- Two of these hold a battery pack down on a circuit board in a classroom satellite: 400 a year.
- The pack's underside is a flat of 65 x 56 mm covered in thin PVC film. Take its centre as datum; the long side is x.
- The board below is flat and has no holes under the pack.
- The pack weighs about 0.2 kg. The stack gets turned on its side and upside down by hand; no fall is specified.
- Height is scarce: at most 1 mm between pack and board.
- 10 to 40 °C, dry.

The pack offers no lugs or screw holes, only a flat film, so the joint should use as much of that flat as it can. I choose self-adhesive foam, laser cut from sheet with no tool to pay for.

Each pad is 64 x 27 mm. Set 29 mm apart between centres, the two leave a 2 mm gap in the middle and stay 0.5 mm inside the ends of the flat. Upside down, each carries about 1 N on 1,728 mm², or 0.6 kPa, so weight alone is no difficulty.

A thickness of 0.5 mm uses half the height allowed and still gives a little where the film is uneven. The corners are rounded by 1 mm, because a sharp corner is where a stuck pad starts to peel.

CAD program (CadQuery, mm):

```python
"""Pack pad, drawn about its own centre with z = 0 on the board; from the brief's datum, the two centres lie at x = 0, y = -14.5 and 14.5."""

import cadquery as cq

PAD_SIZE = (64, 27)
PAD_T = 0.5
GUARD_CORNER = 1
size = PAD_SIZE
thickness = PAD_T

pad = (
    cq.Workplane("XY")
    .box(*size, thickness, centered=(True, True, False))
    .edges("|Z")
    .fillet(GUARD_CORNER)
)

result = pad
```
